Rinse water must not creep under the rear corners of our drone's tail cover, where the power board sits. Two corners to a drone, so 1,000 a year.

Measure x from the centreline and y aft from the frame's middle. The cover's lower edge is 2.5 mm thick and stands 1.4 mm above a flat deck. Its outside runs along x = 205, turns through a 65 mm radius, and continues along y = 392. Ahead of y = 267 a different seal takes over: an upright foam tape on the back of an arm's root block, whose face is at y = 264.8. That tape starts 2 mm above the deck. Toward the middle, this flat part of the deck ends at x = 132, beside an upturned lip that begins at x = 130; the 2 mm between them is an open slit. The other corner is a mirror image.

The cover is held by a few small screws, so the seal must not push hard.

Light pressure and a curved edge point to soft foam. Straight tape would pucker round a 65 mm corner, so I have the shape cut from sheet on a steel-rule die.

The foam is 2 mm thick. In the 1.4 mm gap it is squeezed by 30 %, enough to close against an uneven edge without lifting the cover between its screws.

The strip is 6 mm wide and its outer edge follows the cover's outline. The 2.5 mm wall lands on it with foam to spare inside, should the cover sit a little off. It starts at y = 264.8, against the root block and under the upright tape, and ends at x = 130, against the lip's end. At the front its inner 1 mm also meets the end of the frame's side member, at y = 265, and the soft foam gives by that 0.2 mm.

Shorter ends would let water in. A strip that began behind the other seal, at y = 269.2, would leave an opening 4.4 mm wide and up to 2 mm high below it, and one that stopped on the flat deck at x = 134 would leave 4 mm of the cover's edge with no foam under it. The slit in the deck runs 2.5 mm further in than the foam, which can't close it alone. I have it filled flush with polyurethane sealant, out to y = 392, and left to set before the foam goes on; the foam's adhesive wouldn't hold on silicone.

Being flat and plain on both faces, it can be turned over for the opposite corner, so one die makes both. It is stuck to the deck.

The part in OpenSCAD (millimetres):

```openscad
// Tail gasket. One of two foam corners under the tail cover's rim; the other is turned over.

$fn = 192;

COVER_X = 205;
ROOT_HEEL_Y = 264.8;  // the back of the root block
GASKET_T = 2;
GASKET_W = 6;
TAIL_FRONT = 215;
TAIL_BACK = 392;
TAIL_CORNER = 65;
TAIL_LIP_W = 260;

module tail_plan(inset = 0) {
    hull() {
        translate([-(COVER_X - inset), TAIL_FRONT + inset])
            square([2 * (COVER_X - inset), TAIL_BACK - TAIL_CORNER - TAIL_FRONT - inset]);
        for (side = [-1, 1])
            translate([side * (COVER_X - TAIL_CORNER), TAIL_BACK - TAIL_CORNER])
                circle(r = TAIL_CORNER - inset);
    }
}

linear_extrude(height = GASKET_T, center = true)
    intersection() {
        difference() {
            tail_plan();
            tail_plan(GASKET_W);
        }
        translate([TAIL_LIP_W / 2, ROOT_HEEL_Y])  // from the lip's end and the root block
            square([COVER_X, TAIL_BACK]);
    }
```
